- Carries the batteries and the customer's payload in a drone's body.
- Datum: centre line; y aft from the body's seam.
- Two packs, 8.2 kg together, cover 155 × 126 mm centred on y −423. The 5.6 kg payload is centred on y 0, in a bay 200 mm long.
- Cross frames support it from below at y −454, −367, −120, 0 and 114, through windows 177 mm wide.
- Straps 25 mm wide and 1.5 mm thick pass round tray and load at y −470, −388, −62 and 62.
- Three end stops have pairs of 5.8 mm pegs at x ±40: y −355, −105 and 105.
- Worst case: 3 g downward. Some damp.
- Annual need: 60.

A 2 mm sheet of phenolic laminate, 172 mm wide and 609.5 mm long, slides through the frames' windows with 2.5 mm to spare on each side. Routing cuts the outline and every hole in one setting. The packs stand over two frames only 87 mm apart. At 3 g the sheet between them carries 166 N. Even across the two 60 mm lightening holes, where 52 mm of width is left, that bends it to 52 MPa, and the stiff packs bridge part of the span. Four more such holes lie under the payload, and one large opening empties the unloaded middle. The strap slots are 4 × 30 mm and lie at the packs' outer edges, so the straps pull straight down. Six 6 mm holes take the pegs.

CAD program (CadQuery, mm):

```python
"""Battery tray."""

import cadquery as cq

PLATE_T = 2
FRAME_T = 3
TRAY_FRAME_Y = -368
BATTERY_FRAME_Y = -122
SPAR_FRAME_Y = 112.5
TRAY_HALF = 86
BATTERY = (76, 126, 195)
BATTERY_Y = -423
STRAPS_Y = (-470, -388)
BATTERY_PAD = (3, 100, 170)  # foam between the packs gives them room to swell
TRAY_FRONT_Y, PAYLOAD_Y, PAYLOAD_STRAPS_Y = -490, 0, (-62, 62)  # the payload rides just ahead of the balance point
PAYLOAD_L, CLEAT, CLEAT_PEGS = 200, (100, 10, 14, 1.6), (80, 6)  # the bay between two cleats; their length, width, height and wall; their pegs' pitch and the diameter of the pegs' holes


def plate(half, y0, y1, radius):
    """A flat piece on XY, as wide on both sides, its corners rounded."""
    return (
        cq.Workplane("XY")
        .center(0, (y0 + y1) / 2)
        .rect(2 * half, y1 - y0)
        .extrude(PLATE_T)
        .edges("|Z")
        .fillet(radius)
    )


# each cleat's y and the way it faces
CLEATS = [(BATTERY_Y + BATTERY[1] / 2 + 0.3, 1), (PAYLOAD_Y - PAYLOAD_L / 2, -1), (PAYLOAD_Y + PAYLOAD_L / 2, 1)]
PEGS = [(s * CLEAT_PEGS[0] / 2, y + way * CLEAT[1] / 2) for y, way in CLEATS for s in (1, -1)]


def make_battery_tray():
    """The batteries lie on its front, the payload on its rear."""
    opening = plate(66, TRAY_FRAME_Y + 26, BATTERY_FRAME_Y - 12, 12)
    tray = plate(TRAY_HALF, TRAY_FRONT_Y, SPAR_FRAME_Y + FRAME_T + 4, 4).cut(opening)

    slot = plate(2, -15, 15, 1.9)
    slot_x = BATTERY[0] + BATTERY_PAD[0] / 2 + 1
    for y in STRAPS_Y + PAYLOAD_STRAPS_Y:
        for x in (slot_x, -slot_x):
            tray = tray.cut(slot.translate((x, y, 0)))

    holes = (
        cq.Workplane("XY")
        .pushPoints([(x, y) for x in (-38, 38) for y in (-412, -52, 52)])
        .circle(60 / 2)
        .extrude(PLATE_T)
    )
    peg_holes = cq.Workplane("XY").pushPoints(PEGS).circle(CLEAT_PEGS[1] / 2).extrude(PLATE_T)
    return tray.cut(holes).cut(peg_holes)


result = make_battery_tray()
```
